- Keeps water and grit off a greased ball screw that hangs below an actuator block and is open to the street underneath.
- Datum: the block's underside. Depths are measured down along the screw.
- Upper neighbour: a fixed round spigot, 26 mm in diameter and 3.5 mm long. Below it a rubber stop ring of 23 mm ends at 5.5 mm depth.
- Lower neighbour: the nut with its tube, together a cylinder of 24 mm. It slides 17 mm in every stride. Its top edge moves between depths of 6 and 23 mm, its lower end between 40.5 and 57 mm.
- The moving nut displaces 7.6 cm³ of air, which needs a way out on the clean side, near the block.
- Room: 16.5 mm radius about the screw.
- Quantity: 300 a year.

A bellows fixed to the nut would have to fold 17 mm in every stride, with hardly any radial room. So the boot stays still on the block and the nut slides through its lower end. Between depths of 23 and 40 mm the nut's cylinder is always present, and I put a wiper lip at 35 to 36 mm. It is 0.3 mm a side under the nut's size.

The material is NBR, which tolerates the screw's grease. It is pressed in a split mould round a mandrel and stripped off.

The cuff is also 0.3 mm a side tight, on the 26 mm spigot, where it is glued. Four ribs at 6 mm pitch keep the wall round, and stay within 15.5 mm radius. The wall is 1.2 mm thick measured radially, and 1.0 mm square to the ribs' flanks. Along the screw the ribs make it softer than a plain tube, so the nut drags the lip a little up and down; the nut's cylinder always reaches at least 4.5 mm past the lip, which leaves room for that. Two breather holes of 2 mm sit in the neck just below the spigot, far from the dirt.

The model, in build123d:

```python
"""Boot. z points up along the screw; the block's underside, from which the brief measures depths, lies at z = -15."""

import math
from build123d import *

def sin(degrees):
    return math.sin(math.radians(degrees))


def tan(degrees):
    return math.tan(math.radians(degrees))


NUT_D = 24
BLOCK_UNDER = -15
SPIGOT_D = 26
SPIGOT_END = -18.5
BOOT_R, BOOT_ROOT_R, BOOT_WALL, BOOT_END, BOOT_RIBS, BOOT_PITCH = 15.5, 13.7, 1.2, -51, 4, 6
BOOT_GRIP, BOOT_NECK_Z = 0.3, SPIGOT_END - 2
BOOT_VENT_D = 2  # two breather holes in the neck pass the air that the nut displaces


def spans(corners):
    """The lines (start, end) and arcs (start, end, middle, centre) round a list of corners."""
    stops = []
    for before, corner, after in zip(corners[-1:] + corners, corners, corners[1:] + corners[:1]):
        at = Vector(*corner[:2])
        if len(corner) < 3:
            stops.append((at, at))
            continue
        back, on = (Vector(*before[:2]) - at).normalized(), (Vector(*after[:2]) - at).normalized()
        half, inward = back.get_angle(on) / 2, (back + on).normalized()
        reach, centre = corner[2] / tan(half), at + inward * (corner[2] / sin(half))
        stops.append((at + back * reach, at + on * reach, centre - inward * corner[2], centre))
    out = []
    for stop, following in zip(stops, stops[1:] + stops[:1]):
        if len(stop) > 2:
            out.append(stop)
        if (following[0] - stop[1]).length > 1e-6:
            out.append((stop[1], following[0]))
    return out


def outline(corners):
    return Face(Wire([Edge.make_line(*s) if len(s) == 2 else Edge.make_three_point_arc(s[0], s[2], s[1]) for s in spans(corners)]))


def revolve_z(profile, mode=Mode.ADD):
    revolve(Plane.XZ * outline(profile), Axis.Z, mode=mode)


def hole(at, along, d, depth, mouth=0):
    """A flat-ended hole; mouth is the diameter of its 90 degree countersink or lead-in."""
    plane = Plane(origin=at, z_dir=along)
    add(Solid.make_cylinder(d / 2, depth, plane), mode=Mode.SUBTRACT)
    if mouth:
        add(Solid.make_cone(mouth / 2, d / 2, (mouth - d) / 2, plane), mode=Mode.SUBTRACT)


def boot_profiles():
    """Outside and inside of the boot, from its cuff on the block down to the wiper lip on the nut."""
    folds = [(BOOT_R + 0.3 if k % 2 else BOOT_ROOT_R, BOOT_NECK_Z - k * BOOT_PITCH / 2) for k in range(2 * BOOT_RIBS + 1)]
    outside = [(SPIGOT_D / 2 + 1.4, BLOCK_UNDER), (SPIGOT_D / 2 + 1.4, SPIGOT_END), *[(r, z, 1.5) for r, z in folds], (14.4, BOOT_END + 4.5), (14.4, BOOT_END)]
    cuff, lip = SPIGOT_D / 2 - BOOT_GRIP, NUT_D / 2 - BOOT_GRIP
    inside = [(cuff, BLOCK_UNDER), (cuff, SPIGOT_END), *[(r - BOOT_WALL, z, 1) for r, z in folds], (NUT_D / 2 + 0.5, BOOT_END + 3), (lip, BOOT_END + 1), (lip, BOOT_END)]
    return outside, inside


outside, inside = boot_profiles()
with BuildPart() as boot:
    revolve_z(outside + inside[::-1])
    for side in (-1, 1):
        hole((0, 0, BOOT_NECK_Z), (side, 0, 0), BOOT_VENT_D, BOOT_R)

result = boot.part
```
